A one-off indoor kiosk robot, up to 30 kg plus 5 kg of load, needs one floor plate that joins its running gear and carries its electronics. With x from the centre line and y to the rear from a line 1 mm ahead of the plate's front edge, four posts stand on its corners at x ±252, y 6 and 395, and 25 mm angle rails run between them, with a cross member of the same angle lying across the plate at y 149 to 174; two drives of up to 120 N each hang on M6 screws at x ±164 and ±196, y 22 and 158, and their 60 mm round motors rise through the plate at (112, 110) and (−112, 70), then move 12 mm along y to their places at y 122 and 58. Two castors of about 90 N each take M5 at x ±103 and ±217, y 330 and 380; a 151 x 98 mm battery passes through at (0, 316), its holders on M5 at x 0 and ±55, y 252 and 380; the bumper's two brackets take M4 at (±230, 17) and (±234, 36), and two brackets for rear range sensors take M4 at x ±142 and ±178, y 380; and two warm circuit boards, 120 x 80 and 110 x 80 mm, stand above (−160, 232) and (155, 232).

The running gear and the electronics are fixed to this plate, so its holes decide whether the wheels stand true. One flat laser-cut blank places most of them in a single cut, without fitting. I take 3 mm aluminium 5052-H32 and let the riveted angles give the stiffness.

The outline is 504 mm wide and 389 mm deep at the sides, so the posts stand on its corners; between them the front edge reaches 5 mm further. One opening of 292 x 110 mm serves both motors and leaves at least 2 mm round each as it rises. The battery's opening is 160 x 104 mm, which leaves 4.5 mm at its ends and 3 mm at its sides.

Under the boards I cut windows of 94 x 56 and 84 x 56 mm, so that cooling air comes in from below. Screw holes are 6.6 mm for M6, 5.5 mm for M5 and 4.5 mm for M4. The holes for press nuts and standoffs are drilled, because these need a closer size. A 20 mm hole takes the grommet for the sensor leads.

The model, in CadQuery:

```python
"""Deck."""

import cadquery as cq

SIDES = (1, -1)
FRAME_X, FRAME_FRONT, FRAME_REAR = 252, 6, 395  # outer faces of the posts
FRAME_MID = (FRAME_FRONT + FRAME_REAR) / 2
WALL = 2
RAIL_X, RAIL_FRONT, RAIL_REAR = FRAME_X - WALL, FRAME_FRONT + WALL, FRAME_REAR - WALL  # the rails lie inside the posts
DECK_T, DECK_FRONT = 3, 1
BAY_X, BAY_FRONT, BAY_REAR = 146, 38, 148  # opening for the motors
MEMBER_Y = 174
GAUGE = 13  # rivet line, from the heel of an angle
RIVET_HOLE = 4.1
CLEAR = {2: 2.4, 3: 3.4, 4: 4.5, 5: 5.5, 6: 6.6, 8: 9}
CLINCH = {4: (5.4, 7.9, 2), 5: (6.4, 8.7, 2), 6: (8.7, 11, 4)}  # hole, body, height
AXLE_Y = 90
MOTOR_X = 144
BRACKET_W = 72
BRACKET_REACH = 68
COUPLING_X = 149
COUPLING_L = 17
COUPLING_FLANGE_T = 5
DISC_T = 1
DISC_X = COUPLING_X + COUPLING_L - COUPLING_FLANGE_T - DISC_T
HOOD_REACH = 46
HOOD_SCREW_X = (172, 200)
CASTOR_X = 160
CASTOR_Y = 355
RISER_HOLES = (114, 50)
BATTERY = (151, 98, 95)
TRAY_REACH = 64
BATTERY_Y = RAIL_REAR - GAUGE - TRAY_REACH
BOLT_ROWS = (AXLE_Y - BRACKET_REACH, AXLE_Y + BRACKET_REACH)  # through the front rail and the cross member
LUG_X = 247
ARM_T = 2.5
ARM_PLAY = 0.5
ARM_X = LUG_X - ARM_PLAY - ARM_T
BOARD_EDGE = 4
CONTROL_BOARD, BRIDGE_BOARD = (120, 80), (110, 80)


def both(*points):
    """The given points and their mirror images on the left."""
    return [(side * x, y) for side in SIDES for x, y in points]


def grid(at, across, along):
    return [(at[0] + i * across / 2, at[1] + j * along / 2) for i in SIDES for j in SIDES]


CONTROL_AT, BRIDGE_AT = (-160, 232), (155, 232)
RELAY_AT, FUSE_BLOCK_AT = (100, 308), (168, 325)
MAIN_FUSE_AT, CHARGE_FUSE_AT = (55, 202), (130, 325)
DECK_GROMMET_AT = (-84, 215)
DECK_GROMMET_HOLE = 20
MOTOR_CLIP, LOOM_CLIPS = (-50, 186), [(x, 230) for x in (-30, 60)]
BASE_RIVETS = [*both(*[(RAIL_X - GAUGE, FRAME_MID + y) for y in (-135, -45, 45, 135)]),
               *both((110, RAIL_FRONT + GAUGE), (81, RAIL_REAR - GAUGE), (110, MEMBER_Y - GAUGE))]
LUG_SCREWS = both((230, 17), (234, 36))
UNIT_SCREWS = [(RELAY_AT[0], RELAY_AT[1] - 22),
               *[(FUSE_BLOCK_AT[0], FUSE_BLOCK_AT[1] + side * 35) for side in SIDES],
               *[(MAIN_FUSE_AT[0] + side * 29, MAIN_FUSE_AT[1]) for side in SIDES],
               *[(CHARGE_FUSE_AT[0], CHARGE_FUSE_AT[1] + side * 29) for side in SIDES]]
HOLDER_SCREWS = both(*[(CASTOR_X + side * 18, RAIL_REAR - GAUGE) for side in SIDES])
TRAY_SCREWS = both(*[(55, BATTERY_Y + way * TRAY_REACH) for way in SIDES])
STRAP_SCREWS = [(0, BATTERY_Y + way * TRAY_REACH) for way in SIDES]
RISER_SCREWS = both(*grid((CASTOR_X, CASTOR_Y), *RISER_HOLES))
DRIVE_SCREWS = both(*[(MOTOR_X + x, y) for x in (20, BRACKET_W - 20) for y in BOLT_ROWS])
SENSOR_SCREWS = both(*[(DISC_X + DISC_T / 2 + 10, AXLE_Y + side * 23) for side in SIDES])
HOOD_SCREWS = both(*[(x, AXLE_Y + side * HOOD_REACH) for side in SIDES for x in HOOD_SCREW_X])
BOARD_SCREWS = [point for at, (w, h) in ((CONTROL_AT, CONTROL_BOARD), (BRIDGE_AT, BRIDGE_BOARD))
                for point in grid(at, w - 2 * BOARD_EDGE, h - 2 * BOARD_EDGE)]
CLIP_REACH = 12
DECK_CLIP_SCREWS = [(MOTOR_CLIP[0], MOTOR_CLIP[1] + CLIP_REACH), *[(x, y - CLIP_REACH) for x, y in LOOM_CLIPS]]
DECK_NUTS = UNIT_SCREWS + DECK_CLIP_SCREWS


def window(at, w, h, r):
    """A cutter for an opening with rounded corners."""
    return cq.Workplane("XY").center(*at).rect(w, h).extrude(DECK_T).edges("|Z").fillet(r)


def drill(points, d):
    """A cutter for holes under the given fasteners."""
    return cq.Workplane("XY").pushPoints(points).circle(d / 2).extrude(DECK_T)


nose = ARM_X - 4
deck = (
    cq.Workplane("XY")
    .polyline([(-nose, DECK_FRONT), (nose, DECK_FRONT), (nose, FRAME_FRONT), (FRAME_X, FRAME_FRONT), (FRAME_X, FRAME_REAR),
               (-FRAME_X, FRAME_REAR), (-FRAME_X, FRAME_FRONT), (-nose, FRAME_FRONT)])
    .close()
    .extrude(DECK_T)
    .edges("|Z")
    .fillet(1.5)
    .cut(window((0, (BAY_FRONT + BAY_REAR) / 2), 2 * BAY_X, BAY_REAR - BAY_FRONT, 16))
)
for at, (w, h) in ((CONTROL_AT, CONTROL_BOARD), (BRIDGE_AT, BRIDGE_BOARD)):
    deck = deck.cut(window(at, w - 26, h - 24, 8))  # air comes in under the boards

deck = (
    deck.cut(window((-CASTOR_X, 324), 76, 72, 8))
    .cut(window((0, BATTERY_Y), BATTERY[0] + 9, BATTERY[1] + 6, 5))
    .cut(drill(BASE_RIVETS, RIVET_HOLE))
    .cut(drill(DRIVE_SCREWS, CLEAR[6]))
    .cut(drill(TRAY_SCREWS + STRAP_SCREWS + RISER_SCREWS, CLEAR[5]))
    .cut(drill(LUG_SCREWS + HOLDER_SCREWS, CLEAR[4]))
    .cut(drill(SENSOR_SCREWS + HOOD_SCREWS, CLEAR[4]))  # room for their tips
    .cut(drill(DECK_NUTS, CLINCH[4][0]))
    .cut(drill(BOARD_SCREWS, 4.2))
    .cut(drill([DECK_GROMMET_AT], DECK_GROMMET_HOLE))
)

result = deck
```
